- Links a long keycap's end to a levelling wire; slides 4 mm down in a fixed guide.
- Datum: board's top face on the sliding axis; Y rear, Z up. Heights are for the key at rest.
- Guide: 4.6 × 7.4 mm (X × Y) at its narrowest. At its rear, Y 1.7 to 3.7, it widens to 6.1 mm up to a stop at Z 6.2, which must hold the slider when the cap is pulled.
- Cap: seats at Z 11.6. Its cross-shaped socket has slots 4.1 × 1.17 mm, 3.7 mm deep.
- The cap must pull off before the guide leaves the board, at about 35 N.
- Wire: 1.6 mm, pivots at Y −8.6, Z 3. Its arm rises 22° at rest, ends 10 mm from the pivot, and loads the slider with up to 7 N either way.
- Dry running, 500,000 a year.

Acetal runs dry with little wear, and it is stiff enough for a small jaw. The body is one profile, 4 mm wide and 6.8 mm deep, so a mould parted in the middle plane draws jaw and cross sideways without slides.

The foot is at Z 4.2, which leaves 0.2 mm above the board at full travel. The jaw's throat is 1.85 mm high and flares both ways, because the 1.6 mm arm rocks through 26 degrees. A 1.4 mm spine joins the jaw's halves behind the wire's tip. The lower lip, 0.98 mm thick at its root, sees 7 × 2.3 / (4 × 0.98² / 6) = 25 MPa, moderate for acetal.

Lugs 5.6 mm wide meet the guide's stop after 0.4 mm of lift.

The cross has one arm 1.22 mm thick, 0.05 mm tight in the cap's slot, and one of 1.1 mm that is free. The light fit is meant to release the cap below 35 N; samples must show it.

The part in CadQuery (millimetres):

```python
"""Stabiliser slider."""

from math import radians, tan
import cadquery as cq

SWITCH_H = 11.6
CROSS_L, CROSS_THICK, CROSS_THIN, CROSS_H = 4, 1.27, 1.1, 3.6
SLIDER_W, SLIDER_D, SLIDER_Z, SPINE_T, LUG_W, LUG_H, JAW_Y, JAW_GAP = 4, 6.8, 4.2, 1.4, 5.6, 1.6, -0.3, 1.85
SLIDER_CROSS_T = 1.22  # 0.05 tight in the standard MX socket, so that a cap lets go before the guide leaves the board
WIRE_Y = -8.6
WIRE_Z = 3
ARM_ANGLE = 22
JAW_Z = WIRE_Z + (JAW_Y - WIRE_Y) * tan(radians(ARM_ANGLE))


def cross(thick=CROSS_THICK):
    """The cross of a standard MX stem."""
    return cq.Sketch().rect(CROSS_L, thick).rect(CROSS_THIN, CROSS_L).clean()


side, spine, nose, ledge = SLIDER_D / 2, SLIDER_D / 2 - SPINE_T, JAW_Z + JAW_GAP / 2, JAW_Z - JAW_GAP / 2

# the jaw flares both ways, so that the wire's arm can rock in it
slider = (
    cq.Workplane("YZ")
    .polyline([(side, SLIDER_Z), (side, SWITCH_H), (-side, SWITCH_H), (-side, nose + 0.5), (JAW_Y, nose), (spine, nose + 1),
               (spine, ledge - 0.25), (JAW_Y, ledge), (JAW_Y - 1, ledge - 0.5), (JAW_Y - 1, SLIDER_Z)])
    .close()
    .moveTo(0, SWITCH_H - 2.1)
    .circle(1)
    .extrude(SLIDER_W / 2, both=True)
)

# stop lugs
lugs = cq.Workplane("XY", origin=(0, spine, SLIDER_Z)).box(LUG_W, SPINE_T, LUG_H, centered=(True, False, False))

stem = cq.Workplane("XY", origin=(0, 0, SWITCH_H)).placeSketch(cross(SLIDER_CROSS_T)).extrude(CROSS_H)

result = slider.union(lugs).union(stem)
```
